The front of a welding machine's bed needs a plate that carries the machine's name.

- The lettering needs a clear field of 320 × 45 mm, white behind, with no fixing in it.
- It mounts on the flat front of a painted steel tube with a 6 mm wall. The flat is 118 mm high and over 1 m long. The wall can be drilled and threaded to suit.
- Operators lean and brush against it, so no edge may cut.
- It sees workshop dust and some spatter, and must come off for repainting.
- 60 a year.

Sixty a year rules out a stamping tool, so the plate is laser-cut from 1.5 mm 5052-H32 aluminium and painted white. It carries no load. The tube behind keeps it flat.

At 366 × 73 mm it fits well within the 118 mm flat. Four 4.5 mm holes for M4 screws lie 7 mm in from the edges, 352 mm apart lengthwise. With 8 mm screw heads that leaves 344 mm clear between them, enough for the 320 mm field. Screws rather than glue let it come off for paint.

The corners have a 1 mm radius. Hands and sleeves pass over the edges of the face. Left square, as the laser cuts them, they would miss the need that no edge may cut, so a 0.5 mm chamfer runs all round the face. It is cut after the laser and before the paint.

CAD program (build123d, mm):

```python
"""Name plate."""

from build123d import *

NAME_L = 366
NAME_H = 73
NAME_T = 1.5
NAME_IN = 7
NAME_EDGE = 0.5  # chamfer round the face, cut after the laser and before the paint
CLEARANCE = {3: 3.4, 4: 4.5, 5: 5.5, 6: 6.6, 8: 9, 10: 11}
CUT = Mode.SUBTRACT


def grid(xs, ys, zs):
    return [(x, y, z) for x in xs for y in ys for z in zs]


def both(half, middle=0):
    return middle - half, middle + half


NAME_SCREWS = grid(both(NAME_L / 2 - NAME_IN), both(NAME_H / 2 - NAME_IN), [0])
length = NAME_L
height = NAME_H
thickness = NAME_T
screws = NAME_SCREWS
m = 4

with BuildPart() as plate:
    with BuildSketch():
        RectangleRounded(length, height, 1)
        with Locations(*screws):
            Circle(CLEARANCE[m] / 2, mode=CUT)
    extrude(amount=thickness)
    chamfer(plate.faces().sort_by(Axis.Z)[-1].outer_wire().edges(), NAME_EDGE)

result = plate.part
```
